In a robot's front hip, two servos stand with their output axes crossing at right angles, and this link hangs the second, the twist servo, on the horn of the first. Measured from the twist axis at mid-thickness of its servo, the horn's face is 24 mm to the side; it is 22 mm across, with an 8 mm boss 1.5 mm high and eight M2 threads on a 16 mm circle. The twist servo reaches 17.8 mm to that side, measures 31 mm over its flanges and 35.5 mm over its gear case, which reaches 12 mm to that side, and has M2.5 holes with nuts 15 mm to the side, 4 mm toward its nose and 30 mm toward its tail; a finger must reach its plug, 22 mm toward the tail. Screw heads around the horn stand 0.1 mm prouder than the horn's face, and the link swings over them. It takes 2.5 N m of drive torque and 2.5 N m of tilt from the foot; make four a year.

Only 6.2 mm lies between servo and horn, and the shape follows from how that is shared: 0.2 mm of clearance, a 5 mm web and a 1 mm round boss. The boss bears on the horn and holds the web 0.9 mm clear of the neighbouring screw heads, which it would otherwise strike.

The eight M2 screws go in from the servo's side. Their heads sink 3 mm and leave 3 mm of nylon in the grip; with their washers they end 0.9 mm short of the servo. Under the tilt the worst screw sees 2,500/(4 x 8) = 78 N. An 8.3 mm pilot centres the link on the horn's boss.

Two 3 mm tabs take the flanges with 0.1 mm play a side. Toward the tail the web is open over a 14 mm width, so the plug can be pulled. The part is printed in PA12 powder, which forms the sunk seats and the U in one go.

CAD program (build123d, mm):

```python
"""Hip link. In the frame of the twist servo, whose +x side it holds."""

from math import cos, radians, sin
from typing import NamedTuple
from build123d import *

class Servo(NamedTuple):
    """Dynamixel sizes. Origin on the output axis at mid-thickness, horn toward +z, tail toward -y."""
    name: str
    half: float  # half the width over the flanges
    waist: float  # half the width of the gear case
    nose: float  # axis to the near end
    rump: float  # axis to the far end of the gear case
    tail: float  # axis to the far end of the flanges
    flange: float  # mid-plane to the flanges' outer faces
    face: float  # mid-plane to the case's faces
    row: float  # x of the side holes
    holes: tuple  # y of the side holes
    tail_hole: tuple  # x and y of the tail holes
    port: float  # y of the two bus sockets
    disc_d: float  # horn and idler
    disc_t: float
    horn: float  # mid-plane to the outer face of horn and idler
    pcd: float
    thread: float
    pitch: float
    boss_d: float  # the horn's centre boss and the idler's cap


MX28 = Servo("MX-28", 17.8, 12, 12, 32.8, 38.6, 15.5, 17.75, 15, (4, -13, -30), (8.5, -35.8), -22, 22, 3, 21, 16, 2, 0.4, 8)
BUS_SOCKET = (9.9, 4.9, 5.9)
WALL = 3
ROOM = 0.2  # between a bracket and a servo's case
TAB_PLAY = 0.1  # between a tab and the flange that it is screwed to
TAB_MARGIN = 4  # beyond the outer screws of a tab
LEAD_IN = 0.4
CLEAR = {2: 2.3, 2.5: 2.8, 3: 3.4}  # clearance holes
PILOT_PLAY = 0.3  # a bracket centres on a horn's boss
HEAD_ROOM = 5.3  # round an M2.5 head or an M2 washer
HORN_HOLES = range(0, 360, 45)
FINGER_W = 14
HIP_WEB, HIP_BOSS = 5, 1
TOP = (Align.CENTER, Align.CENTER, Align.MAX)


def mirrored(half):
    """A closed outline from its half on the +y side."""
    return [*half, *[(x, -y) for x, y in reversed(half)]]


def outline(points):
    with BuildSketch() as sketch:
        with BuildLine():
            Polyline(*points, close=True)
        make_face()
    return sketch.sketch


def bore(plane, points, d, depth=None):
    """Holes square to a plane: right through, or so deep under it."""
    with BuildSketch(plane) as sketch:
        with Locations(*points):
            Circle(d / 2)
    extrude(sketch.sketch, amount=-depth if depth else 300, both=not depth, mode=Mode.SUBTRACT)


def disc_holes(s, angles=HORN_HOLES):
    return [(s.pcd / 2 * cos(radians(a)), s.pcd / 2 * sin(radians(a))) for a in angles]


def clevis(reach, edge, s, web=WALL):
    """A U that takes a servo's two flanges: its tabs reach in to x = reach, its web clears x = edge."""
    inner = s.flange + TAB_PLAY
    return outline(mirrored([(edge + ROOM + web, inner + WALL), (reach + ROOM, inner + WALL), (reach + ROOM, inner + LEAD_IN), (reach + ROOM + LEAD_IN, inner), (edge + ROOM, inner)]))


def side_clevis(at, s, holes, web=WALL, nose=None):
    """Adds a clevis on the +x side of the servo that lies at a plane, over the given side holes."""
    start = nose or max(holes) + TAB_MARGIN
    extrude(at.location * Plane.XZ.offset(-start).location * clevis(s.waist, s.half, s, web), amount=start - min(holes) + TAB_MARGIN, dir=-at.y_dir)


def finger_way(at, s, depth):
    """Opens the web on the +x side of the servo that lies at a plane, from its tail to beyond the bus socket."""
    with Locations(at):
        with Locations((s.half, s.port + BUS_SOCKET[0] / 2 + 2)):
            Box(depth, s.tail, FINGER_W, align=(Align.MIN, Align.MAX, Align.CENTER), mode=Mode.SUBTRACT)


def horn_seat(plane, thickness):
    """Pilot and screw holes for an MX-28 horn on a plane's upper side; the heads sink to leave a grip of WALL."""
    holes, pilot = disc_holes(MX28), MX28.boss_d + PILOT_PLAY
    bore(plane, [(0, 0)], pilot, thickness)
    bore(plane, holes, CLEAR[2], thickness)
    with Locations(plane):
        Cone(pilot / 2, pilot / 2 + LEAD_IN, LEAD_IN, align=TOP, mode=Mode.SUBTRACT)
    if thickness > WALL:
        bore(plane.offset(-WALL), holes, HEAD_ROOM, thickness - WALL)


HIP_HOLES = MX28.holes[::2]
HIP_REACH = MX28.half + ROOM + HIP_WEB + HIP_BOSS  # from the twist axis to the face of the first servo's horn

horn = Plane.YZ.offset(HIP_REACH)
with BuildPart() as link:
    side_clevis(Plane.XY, MX28, HIP_HOLES, HIP_WEB, MX28.nose)
    fillet(link.edges().filter_by(Axis.Y).group_by(Axis.X)[-1], 2)
    with Locations(horn):
        Cylinder(MX28.disc_d / 2, HIP_BOSS, align=TOP)
    bore(Plane.XY, [(MX28.row, y) for y in HIP_HOLES], CLEAR[2.5])
    horn_seat(horn, HIP_WEB + HIP_BOSS)
    finger_way(Plane.XY, MX28, ROOM + HIP_WEB)

result = link.part
```
